An air cylinder opens a spring-closed wafer gripper, but must never be able to pull it shut. The piece wanted here joins the cylinder's rod to the gripper's rod eye so that it only pushes. The eye has a greased, vented bore, 6.5 mm in diameter and 13 mm deep, in the flat end of a shank 10 mm square; the rod ends in 12 mm of M4 thread with a 2 mm lock nut. Thrust is at most 13.3 N. In each cycle the rod withdraws 1 mm further than the eye, and if the gripper is held open it withdraws about 6.5 mm, after which the two must still be in line. The fitter sets the 1 mm with spanners. Cleanroom use; 300 a year.

Pushing without pulling calls for a plunger with a shoulder. The plunger slides freely in the eye's bore, and the shoulder meets the eye's end face.

The plunger is 6.44 mm in diameter, 0.06 mm less than the bore. At 12.5 mm long it stops 0.5 mm short of the bore's bottom, so the shoulder always takes the thrust. With the rod withdrawn by 6.5 mm, 6 mm of it still lies in the bore and keeps the two in line.

I turn it from 10 mm hexagon bar in stainless 303, which cuts cleanly and needs no plating that could wear off in the bore. The bar's own flats form the 4 mm head, so a spanner holds it while the lock nut is tightened, and no milling is needed. The M4 thread is 10.5 mm deep and runs from the head into the plunger. It has room for the 10 mm of rod thread left beyond the nut, and the whole piece is only 16.5 mm long.

CAD program (CadQuery, mm):

```python
"""Pusher. Screwed on the rod. Its shoulder at z = 0 pushes the rod eye and can't pull it, so that the cylinder opens the fingers but never closes them."""

from math import cos, radians, tan
import cadquery as cq

PITCH = {2: 0.4, 2.5: 0.45, 3: 0.5, 4: 0.7, 5: 0.8, 6: 1, 8: 1.25}
LEAD_IN = 0.3
EYE_SHANK = 10
EYE_BORE = 6.5
PUSHER_L, PUSHER_PLAY, PUSHER_HEAD, PUSHER_THREAD = 12.5, 0.06, 4, 10.5
ROD_D = 4


def press_end(diameter, length):
    """The profile of a foot that hangs from z = 0 and is pressed or slid into a bore."""
    return [(0, -length), (diameter / 2 - 0.2, -length), (diameter / 2, 2 * LEAD_IN - length), (diameter / 2, 0)]


def hexagon_body(flats, height):
    """The profile over a hexagon's corners from z = 0, chamfered 30 degrees at both ends."""
    face, corner = flats / 2 - 0.1, flats / 2 / cos(radians(30)) + 0.1
    rise = (corner - face) * tan(radians(30))
    return [(face, 0), (corner, rise), (corner, height - rise), (face, height)]


profile = [*press_end(EYE_BORE - PUSHER_PLAY, PUSHER_L), *hexagon_body(EYE_SHANK, PUSHER_HEAD), (0, PUSHER_HEAD)]
hexagon = (
    cq.Workplane("XY", origin=(0, 0, -PUSHER_L))
    .polygon(6, EYE_SHANK / cos(radians(30)))
    .extrude(PUSHER_L + PUSHER_HEAD)
)

pusher = (
    cq.Workplane("XZ")
    .polyline(profile)
    .close()
    .revolve(360, (0, 0), (0, 1))
    .intersect(hexagon)
)

# The blind tapped hole for the rod
pusher = (
    pusher.faces(">Z")
    .workplane(origin=(0, 0, PUSHER_HEAD))
    .hole(ROD_D - PITCH[ROD_D], PUSHER_THREAD + 3 * PITCH[ROD_D])
    .faces(">Z")
    .workplane(origin=(0, 0, PUSHER_HEAD))
    .hole(ROD_D, PUSHER_THREAD)
)

result = pusher
```
